Size and shape the coil for one tooth of a 27-tooth hub motor. Nine coils in series make a phase, and three phases make a star. On 36 V the motor should idle at 560 rpm.

The field in the gap peaks at 0.95 T, at radius 51.3, over a 30 mm core; the winding factor is 0.945. A phase carries 6.6 A rms, and 21 A for 10 s.

The tooth is 4.5 wide with a 0.25 liner each side, and 32 long over its end plates. The slot is 2.9 wide at radius 31.7 and widens to 7.0 at the tips. It is shared with the next coil, and a wedge closes it at radius 48.8. Wire enters by a 2 mm mouth, one strand at a time. Past each end plate there is 5 mm of room. Both wire ends should come out at the same end of the core. That makes 1,350,000 coils a year.

Speed fixes the turns. At 560 rpm, 36 V means 0.614 V s between lines, or 0.354 a phase. One turn gives 2 × 0.945 × 0.95 × 0.030 × 0.0513 = 0.00276 V s. That asks for 128 turns a phase, so 14 on each tooth.

Copper wire of 1.1 mm, 1.16 over its enamel, fills the tooth's length in one layer. Wire of 1.2 would need 14 × 1.26 = 17.6 mm, and there are only 17.1. At 6.6 A the wire carries 6.9 A/mm².

A single layer winds in one pass along the tooth. Each half turn leans half a pitch of 1.17 mm toward the tip, so the wire never climbs over itself. The ends are round arcs that stand 3.6 mm past the end plates. The coil starts and finishes at the same end, where the links to the next teeth run.

CAD program (CadQuery, mm):

```python
"""Stator coil. Wound along +X on a tooth, from its root to its tip; both ends stand at z = 0, the cable side."""

import cadquery as cq

SHEET_T = 0.5
SHEETS = 60
STACK_H = SHEETS * SHEET_T  # the die counts the sheets to this height, within one sheet
TOOTH_W = 4.5
PLATE_T = 1
LINER_T = 0.25
WIRE_D, ENAMEL = 1.1, 0.03  # one copper wire, and its class 180 enamel a side
TURNS = 14
TURN_PITCH = 1.17
COIL_START = 32.4  # along a tooth, to the first turn
COIL_R = TOOTH_W / 2 + LINER_T + ENAMEL + WIRE_D / 2
COIL_LEG = STACK_H + 2 * PLATE_T

legs = [cq.Vector(COIL_START + k * TURN_PITCH / 2, COIL_R if k % 2 else -COIL_R, 0) for k in range(2 * TURNS)]
up = cq.Vector(0, 0, COIL_LEG)
edges = []
for k, leg in enumerate(legs):
    start, end, way = (leg + up, leg, -1) if k % 2 else (leg, leg + up, 1)
    edges.append(cq.Edge.makeLine(start, end))
    if k + 1 < len(legs):
        edges.append(cq.Edge.makeTangentArc(end, cq.Vector(0, 0, way), legs[k + 1] + cq.Vector(0, 0, end.z)))
path = cq.Wire.assembleEdges(edges)

coil = cq.Workplane("XY", origin=legs[0].toTuple()).circle(WIRE_D / 2).sweep(path, transition="transformed")

result = coil
```
